Cover the hull of a remote-controlled mower between its tracks, and carry the battery. Datum: x forward from a point 5 mm ahead of the middle between the idlers, y to the left from the centreline, z from the floor.

- Four supports with M8 threads, tops at z 675: (−115, ±230) and (228, ±150).
- Battery: 17.5 kg, 175 × 278 mm, centred at x −181. Its strap is screwed down at (−150, ±172). Jolts reach 3 g.
- Two portal posts, inner faces at y ±300, x −143 to −80.
- Tracks: inner edges at y ±395. Their carriages, with tops at z 577, slide out under the deck's edges.
- Engine: from x −275 back, on rubber mounts that let it move 2 mm.
- Two flat shoulders, 76 mm wide, are welded on behind x 11, and fall at 27° toward the posts.
- M6 weld nuts under the deck, with pilots for 8 mm holes, take the screws of strap and lid.
- Two oil filters, 76 mm cans at (120, 0) and (150, 166), are changed from above; a separate lid has screws at (170, ±253).
- Five cable outlets, 30 mm apart and centred on y 32, stand above it at x 15; four cables go down.
- Rain, mud, boots. 50 a year.

One sheet of 4.76 mm S235, laser cut and bent, does the job; nothing here needs a stronger steel.

The front part is 744 mm wide. Its edges are bent down into skirts 98 mm deep, which stiffen the sheet and shield the hull, 23 mm from the tracks. Behind x 11 the deck narrows to 592 mm and passes between the posts with 4 mm to spare. A tongue 392 mm wide then carries the battery.

The battery's centre lies 66 mm behind the rear screws. At 3 g that is 515 N × 66 mm = 34 Nm, under 25 MPa in the tongue, so it needs no rib.

The filter window, 260 mm wide, runs from x 126 to 210. A 76 mm can passes through it, but must first be drawn forward, and the outer one inward. A 36 × 180 mm slot takes the cables.

Boots set the window's size and place. If it were 480 mm wide and reached to x 240, the front screws would hold two tabs, joined to the rest only by a strip 10 mm wide. Its 10 × 4.76² / 6 = 38 mm³ yield at 8.9 Nm, which over the 70 mm from tab to window's end is 2 × 8.9 / 0.07 = 250 N, a third of a man's weight. On the middle of the front edge, over the 260 mm between the tabs, it would yield at 8 × 8.9 / 0.26 = 274 N.

So the window ends at y ±130, short of the front screws, and the strip ahead of it is 40 mm wide. Its 151 mm³ yield at 35.5 Nm, and the middle of the edge bears 8 × 35.5 / 0.26 = 1090 N. On a front corner, a boot 50 mm in from the skirt stands 172 mm outside the screw: 750 N × 172 mm = 129 Nm. The skirt spreads them over the sheet from x 11 to the front edge, 230 mm without the screw's hole, which sees under 150 MPa of its 235 there. Further in, on the left, window and cable slot leave only 133 mm of it, or 502 mm³. The moment fades toward the other front screw, 300 mm away, so 129 × 272 / 300 = 117 Nm reach the slot's end. That is 233 MPa, just short of yield, before the sheet behind the slot takes its share.

The lid's designer is asked to bring its rear edge 30 mm further back, to x 118, so that it covers this window; its front edge and its screws stay.

Between the window and the cable slot the sheet is closed. Nothing has to pass there, and an opening without a lid would let rain and mud into the hull.

The part in build123d (millimetres):

```python
"""Deck. Drawn in front view; z is the machine's x."""

import math
from build123d import *

T5 = 4.76
CLEAR = {3: 3.4, 4: 4.5, 5: 5.5, 6: 6.6, 8: 9, 10: 11, 12: 13.5, 16: 17.5, 20: 21}  # clearance holes
X, Y, Z = Vector(1, 0, 0), Vector(0, 1, 0), Vector(0, 0, 1)
CUT = Mode.SUBTRACT
DECK_Z = 680
POST_BACK = -143
DECK_BOLTS = [(-115, 230), (228, 150)]
DECK_Y, DECK_XS, SKIRT_Z, DECK_TAIL, TONGUE_Y, DECK_WAIST = 372, (-72, 250), 582, -270, 196, 296
DECK_KNEE, DECK_SLOPE, SKIRT_BEND = 11, 27, 6  # behind the knee, the deck's two shoulders fall toward the posts
WINDOW_X = 168  # leaves a strip of 40 ahead of the window, which bears a boot
HATCH_WINDOW = (84, 260)  # it ends short of the front screws
HATCH_SCREWS = [(170, s * 253) for s in (-1, 1)]
BULKHEAD_FACE = -15
STRAP_X = -150
STRAP_BOLT_Y = 172
BOX_AT = (-10, 942)
LOOM_SLOT = (36, 180, 17)  # in the deck
BOARD_AT = (42, 0)
GLAND_Z = 30


def outline(corners):
    """A face through corners (x, y), or (x, y, radius) where they are rounded."""
    points, stops, edges = [Vector(*c[:2]) for c in corners], [], []
    for k, p in enumerate(points):
        back, on = (points[k - 1] - p).normalized(), (points[(k + 1) % len(points)] - p).normalized()
        radius, half = corners[k][2] if len(corners[k]) > 2 else 0, math.radians(back.get_angle(on)) / 2
        reach = radius / math.tan(half)
        stops.append((p + back * reach, p + (back + on).normalized() * (radius / math.sin(half) - radius) if radius else None, p + on * reach))
    for (start, middle, end), following in zip(stops, stops[1:] + stops[:1]):
        if middle is not None:
            edges.append(Edge.make_three_point_arc(start, middle, end))
        if (following[0] - end).length > 1e-6:
            edges.append(Edge.make_line(end, following[0]))
    face = Face(Wire(edges))
    return face if face.normal_at().Z > 0 else -face


def legs_of(corners):
    """For each corner of an open line: its point, and the ways in and out."""
    points = [Vector(*c[:2]) for c in corners]
    ways = [(b - a).normalized() for a, b in zip(points, points[1:])]
    return zip(points, ways[:1] + ways, ways + ways[-1:])


def beside(corners, distance):
    """The corners of the line that runs so far to the right of an open one."""
    out = []
    for corner, (p, a, b) in zip(corners, legs_of(corners)):
        q = p + (a + b).cross(Z) * (distance / (1 + a.dot(b)))
        out.append((q.X, q.Y, corner[2] + distance * math.copysign(1, a.cross(b).Z) if any(corner[2:]) else 0))
    return out


def folded(corners, thickness, radius):
    """The section of a bent sheet. Its left face runs through corners; radius is the inner one, unless a corner gives its own."""
    left = [(p.X, p.Y, 0 if a == b else (any(corner[2:]) and corner[2] or radius) + thickness * (a.cross(b).Z < 0)) for corner, (p, a, b) in zip(corners, legs_of(corners))]
    return outline(left + beside(left, thickness)[::-1])


top = Plane((0, DECK_Z, 0), Z, Y)
with BuildPart() as deck:
    extrude(Pos(0, 0, DECK_KNEE) * folded([(-DECK_Y, SKIRT_Z), (-DECK_Y, DECK_Z), (DECK_Y, DECK_Z), (DECK_Y, SKIRT_Z)], T5, SKIRT_BEND), DECK_XS[1] - DECK_KNEE)
    under, fall = DECK_Z - T5, math.tan(math.radians(DECK_SLOPE))
    ear = [(DECK_KNEE, SKIRT_Z), (DECK_KNEE, under - SKIRT_BEND), (DECK_KNEE - SKIRT_BEND / fall, under - SKIRT_BEND), (DECK_XS[0], under - (DECK_KNEE - DECK_XS[0]) * fall), (DECK_XS[0], SKIRT_Z)]
    for s in (-1, 1):
        extrude(Plane((s * DECK_Y, 0, 0), Z, -X) * outline(ear), T5, -X * s)
    half = [(DECK_TAIL, TONGUE_Y, 15), (POST_BACK + 3, TONGUE_Y, 10), (POST_BACK + 3, DECK_WAIST, 5), (DECK_KNEE, DECK_WAIST)]
    extrude(top * outline(half + [(x, -y, *r) for x, y, *r in half[::-1]]), T5, -Y)
    with BuildSketch(top):
        with Locations((WINDOW_X, 0)):
            RectangleRounded(*HATCH_WINDOW, 6)
        with Locations(*[(x, s * y) for x, y in DECK_BOLTS for s in (-1, 1)]):
            Circle(CLEAR[8] / 2)
        with Locations(*[(STRAP_X, s * STRAP_BOLT_Y) for s in (-1, 1)], *HATCH_SCREWS):
            Circle(4)
        with Locations((BULKHEAD_FACE + GLAND_Z, BOX_AT[0] + BOARD_AT[0])):
            RectangleRounded(*LOOM_SLOT)
    extrude(amount=-T5, mode=CUT)

result = deck.part
```
